This part closes a toy robot's gearbox and carries its motor. Datum: output axis at x = y = 0; z from the vehicle's middle plane, mm.

- Case rim at z 12.4: nose radius 13.4, full height 33.8 from x 18 to 92, wall 1.4. Three 2.6 mm screws at (22.5, ±13), (85, -13), with 5.6 mm bosses in the case.
- Outside face at z 11.
- Motor can 20.4 x 15.4 (y) at (69.7, 8), entering from below, face at z 22.6; 6.15 mm boss; two M2 x 4 screws 12.4 apart in x, with 0.5 mm washers.
- Steadies four 2 mm pins held in the case, ends at z 12.7, x 15.3, 29.7, 44.1, 58.5. Gears on them start at z 15.1, 18.1, 21.1, 24.1. The first bears most.
- The two mouldings may shrink 0.15 mm apart over that row.
- Output gear face z 15.2, 8 mm journal through to z 10.75.
- 60,000 a year.

The cover has to place a motor, four pins and a journal together, so it is one ABS moulding: a 1.4 mm plate with bosses and a deep motor pocket.

The pocket's floor is 1.3 mm thick. With its washer, an M2 x 4 screw then has 2.2 mm in the motor. The can comes within 1.2 mm of the box's outside, too little for a pocket wall as well as the case's, so the pocket has a window there. Its edges lean 4 degrees, and the mould halves shut on them without rubbing.

Only the pin at x 15.3 gets a round hole, 2.03 mm wide at its foot. The other three stand in slots 0.4 mm longer along the row, which take up the unlike shrinkage but still hold the pins sideways. All holes go 0.7 mm deeper than the pins, so a long pin can't hold the cover off its rim. A 2 mm lip centres it in the case, with 0.1 mm of room at its sides and nose. At 0.15 mm in 43.2, a cover that shrinks less than its case comes out 0.26 mm long at the lip's far end, 75 mm from the round hole, and with 0.1 mm of room it would jam there by 0.16 mm. So the lip's end face stands 0.2 mm further in, at x 90.3, and has 0.3 mm. The nose, 27.2 mm from that hole, comes out only 0.09 mm long. The screw hole at x 85 is then 0.24 mm out. At 2.9 mm, like the other two, it would have room for 0.15, so it is 3.2 mm wide and has room for 0.3.

CAD program (build123d, mm):

```python
"""Gearbox cover."""

import math
from build123d import *

FINE_DRAFT = 0.6  # posts, ribs and bores
PIN_DRAFT = 0.5  # cored holes and sockets
SHUT_OFF = 4  # edges of windows, where the halves of a mould shut on each other
ROOT_R = 0.4
RUN_FIT = 0.2  # on the diameter of moulded bearings
LEAD_IN = 0.5  # chamfers that guide a piece home
CLEAR_D = 2.9
FAR_CLEAR_D = 3.2  # the screw hole farthest from the round pin hole, where unlike shrinkage adds up
BOSS_D = 5.6
BOX_L, BOX_H, BOX_NOSE_R, BOX_KNEE_X, BOX_Z0, BOX_Z1, BOX_WALL = 92, 33.8, 13.4, 18, 11, 33, 1.4
BOX_LIP = 2
LIP_SHORT = 0.2  # more room at the lip's far end, for unlike shrinkage
BOX_CORNER_R, BOX_RIM, LIP_INSET = BOX_WALL / 2, BOX_Z0 + BOX_WALL, BOX_WALL + RUN_FIT / 2
MODULE = 0.6
PINION_N = 12
WHEEL_N = 34
STEP_N = 14
OUTPUT_N = 37
STAGES = 4
WHEEL_FACE = 2.3
STEP_FACE = 4.8
OUTPUT_FACE = 4
GEAR_STEP = 3
GEAR_PLAY = 0.2
GEAR_PIN_D = 2
GEAR_PIN_Z = 12.7
GEAR_PIN_HOLE = 2.03
GEAR_BOSS_D = 4.6
GEAR_PIN_ROOM = 0.7  # beyond each pin's end in the cover, for the longest pin of ISO 2338
GEAR_PIN_SLOT = 0.4  # the cover's holes for the three fast pins are so much longer along the row, which takes up unlike shrinkage
GEAR_PITCH, OUTPUT_PITCH = (MODULE * (teeth + STEP_N) / 2 for teeth in (WHEEL_N, OUTPUT_N))
GEAR_TOP_Z = BOX_Z1 - BOX_WALL - 2 * GEAR_PLAY
GEARS = [(OUTPUT_PITCH + (STAGES - 1 - k) * GEAR_PITCH, GEAR_TOP_Z - k * GEAR_STEP) for k in range(STAGES)]  # x and outer face, fastest first
OUTPUT_Z = GEAR_TOP_Z - STAGES * GEAR_STEP - OUTPUT_FACE
JOURNAL_D = 8
MOTOR_D = 20.4
MOTOR_FLATS = 15.4
MOTOR_BOSS_D = 6.15
MOTOR_HOLES = 12.4
MOTOR_RISE, MOTOR_Z, POCKET_FLOOR = 8, 22.6, 1.3  # the robot's second gearbox stands back to back with this one; one motor lies high and the other low, with 0.6 between their cans
MOTOR_ANGLE = math.degrees(math.asin(MOTOR_RISE / (MODULE * (WHEEL_N + PINION_N) / 2)))
MOTOR_X = GEARS[0][0] + MOTOR_RISE / math.tan(math.radians(MOTOR_ANGLE))
BOX_SCREW_X, BOX_SCREW_Y = OUTPUT_PITCH + GEAR_PITCH / 2, 13
BOX_SCREWS = [(BOX_SCREW_X, BOX_SCREW_Y), (BOX_SCREW_X, -BOX_SCREW_Y), (BOX_L - 7, -BOX_SCREW_Y)]
BASE = (Align.CENTER, Align.CENTER, Align.MIN)
TOP = (Align.CENTER, Align.CENTER, Align.MAX)
CUT = Mode.SUBTRACT


def tan(degrees):
    return math.tan(math.radians(degrees))


def polar(r, degrees, about=(0, 0)):
    return about[0] + r * math.cos(math.radians(degrees)), about[1] + r * math.sin(math.radians(degrees))


def peg(tip_d, root_z, tip_z, at=((0, 0),), mode=Mode.ADD, draft=FINE_DRAFT):
    """Drafted round posts, or the pins that core a hole, from root_z to their tips."""
    length = abs(tip_z - root_z)
    ends = [tip_d / 2 + length * tan(draft), tip_d / 2][:: 1 if tip_z > root_z else -1]
    with Locations(*[(x, y, min(root_z, tip_z)) for x, y in at]):
        return Cone(*ends, length, align=BASE, mode=mode)


def rod(d, z0, z1, at=((0, 0),), mode=Mode.ADD):
    with Locations(*[(x, y, z0) for x, y in at]):
        return Cylinder(d / 2, z1 - z0, align=BASE, mode=mode)


def countersunk(d, mouth_z, way, at=((0, 0),), size=LEAD_IN):
    """A lead-in at the mouth of holes that open toward way."""
    with Locations(*[Pos(x, y, mouth_z) * Rot(90 - 90 * way, 0, 0) for x, y in at]):
        Cone(d / 2 - 0.1, d / 2 + size, size + 0.1, align=TOP, mode=CUT)


def edges_at(shape, z):
    """Its edges that lie level at this height."""
    return shape.edges().filter_by(Plane.XY).filter_by_position(Axis.Z, z - 0.01, z + 0.01)


def roots_on(shape, z):
    """The edges round all that stands on its largest face at this height."""
    face = shape.faces().filter_by(Plane.XY).filter_by_position(Axis.Z, z - 0.01, z + 0.01).sort_by(SortBy.AREA)[-1]
    return face.inner_wires().edges()


def box_outline(inset, z, corner_r=0.0, short=0.0):
    r, high = BOX_NOSE_R - inset, BOX_H / 2 - inset
    slope = math.degrees(math.atan2(BOX_H / 2, BOX_KNEE_X) - math.asin(BOX_NOSE_R / math.hypot(BOX_H / 2, BOX_KNEE_X)))
    knee, end = BOX_KNEE_X + inset * tan(slope / 2), BOX_L - inset - short
    with BuildSketch(Plane.XY.offset(z)) as sketch:
        with BuildLine():
            CenterArc((0, 0), r, 90 + slope, 180 - 2 * slope)
            Polyline(polar(r, 270 - slope), (knee, -high), (end, -high), (end, high), (knee, high), polar(r, 90 + slope))
        make_face()
        if corner_r:
            fillet(sketch.vertices().group_by(Axis.X)[-1], corner_r)
    return sketch.sketch


def motor_outline(grow, z, at=(0, 0)):
    with BuildSketch(Plane.XY.offset(z)) as sketch:
        with Locations(at):
            Circle(MOTOR_D / 2 + grow)
            Rectangle(2 * MOTOR_D, MOTOR_FLATS + 2 * grow, mode=Mode.INTERSECT)
    return sketch.sketch


def motor_pocket():
    """The room for the motor's can in the cover."""
    with BuildPart(mode=Mode.PRIVATE) as pocket:
        extrude(motor_outline(0.2, BOX_Z0, (MOTOR_X, MOTOR_RISE)), MOTOR_Z - BOX_Z0, taper=FINE_DRAFT)
        fillet(pocket.edges() - edges_at(pocket, BOX_Z0), BOX_CORNER_R)
    return pocket.part


def cover_limit():
    """The cover's plate, and the room that the case leaves above it; its leaning side opens a window in the motor's pocket."""
    with BuildPart(mode=Mode.PRIVATE) as limit:
        extrude(box_outline(0, BOX_Z0), BOX_WALL)
        extrude(box_outline(LIP_INSET, BOX_RIM), BOX_Z1 - BOX_RIM, taper=SHUT_OFF)
    return limit.part


def pin_slot(x, z, width):
    with BuildSketch(Plane.XY.offset(z)) as slot:
        with Locations((x, 0)):
            SlotCenterToCenter(GEAR_PIN_SLOT, width)
    return slot.sketch


rim, motor, pin_foot = BOX_RIM, (MOTOR_X, MOTOR_RISE), GEAR_PIN_Z - GEAR_PIN_ROOM
bosses = [(x, z - WHEEL_FACE - STEP_FACE - GEAR_PLAY) for x, z in GEARS]
with BuildPart(mode=Mode.PRIVATE) as lip:
    extrude(box_outline(LIP_INSET, BOX_Z0, BOX_CORNER_R, LIP_SHORT), BOX_WALL + BOX_LIP / 2)
    extrude(box_outline(LIP_INSET, rim + BOX_LIP / 2, BOX_CORNER_R, LIP_SHORT), BOX_LIP / 2, taper=30)
    extrude(box_outline(LIP_INSET + BOX_WALL, rim, BOX_CORNER_R), BOX_LIP, mode=CUT)
    fillet(edges_at(lip, rim), ROOT_R)
    with Locations(*[(x, y, rim) for x, y in BOX_SCREWS]):
        Box(BOSS_D + 1, BOSS_D + 1, BOX_LIP, align=BASE, mode=CUT)
    extrude(motor_outline(BOX_WALL / 2, rim, motor), BOX_LIP, mode=CUT)
with BuildPart() as cover:
    extrude(box_outline(-BOX_WALL, BOX_Z0), BOX_WALL)
    extrude(motor_outline(BOX_WALL + 0.2, rim, motor), MOTOR_Z + POCKET_FLOOR - rim, taper=FINE_DRAFT)
    fillet(cover.edges().filter_by_position(Axis.Z, rim + 1, MOTOR_Z), BOX_CORNER_R + BOX_WALL)
    for x, top in bosses[1:]:
        peg(GEAR_BOSS_D, rim, top, [(x, 0)])
    rod(JOURNAL_D + 3.4, rim, OUTPUT_Z - GEAR_PLAY)
    fillet(roots_on(cover, rim), BOX_CORNER_R)
    with Locations(Pos(GEARS[0][0], 0) * Rot(0, 0, MOTOR_ANGLE)):
        peg(GEAR_BOSS_D, rim, bosses[0][1])
        peg(GEAR_BOSS_D, rim, MOTOR_Z + POCKET_FLOOR, [(GEAR_BOSS_D / 3, 0)])  # ties the first boss to the motor's pocket
    add(cover_limit(), mode=Mode.INTERSECT)
    add(lip.part)
    # The slowest pin, which bears most, has the only round hole; the slots hold the others across the row, the way their teeth push them.
    for x, top in bosses[:-1]:
        extrude(pin_slot(x, pin_foot, GEAR_PIN_HOLE), top - pin_foot, taper=-PIN_DRAFT, mode=CUT)
        loft([pin_slot(x, top - LEAD_IN - 0.1, GEAR_PIN_D), pin_slot(x, top, GEAR_PIN_D + RUN_FIT + 2 * LEAD_IN)], mode=CUT)
    x, top = bosses[-1]
    peg(GEAR_PIN_HOLE, top, pin_foot, [(x, 0)], CUT, PIN_DRAFT)
    countersunk(GEAR_PIN_D + RUN_FIT, top, 1, [(x, 0)])
    add(motor_pocket(), mode=CUT)
    rod(MOTOR_BOSS_D + 0.1, MOTOR_Z, BOX_Z1, [motor], CUT)
    rod(2.2, MOTOR_Z, BOX_Z1, [(MOTOR_X + i * MOTOR_HOLES / 2, MOTOR_RISE) for i in (-1, 1)], CUT)
    peg(JOURNAL_D + RUN_FIT, OUTPUT_Z, BOX_Z0, mode=CUT)
    countersunk(JOURNAL_D + RUN_FIT, OUTPUT_Z - GEAR_PLAY, 1)
    rod(CLEAR_D, BOX_Z0, rim, BOX_SCREWS[:-1], CUT)
    rod(FAR_CLEAR_D, BOX_Z0, rim, BOX_SCREWS[-1:], CUT)

result = cover.part
```
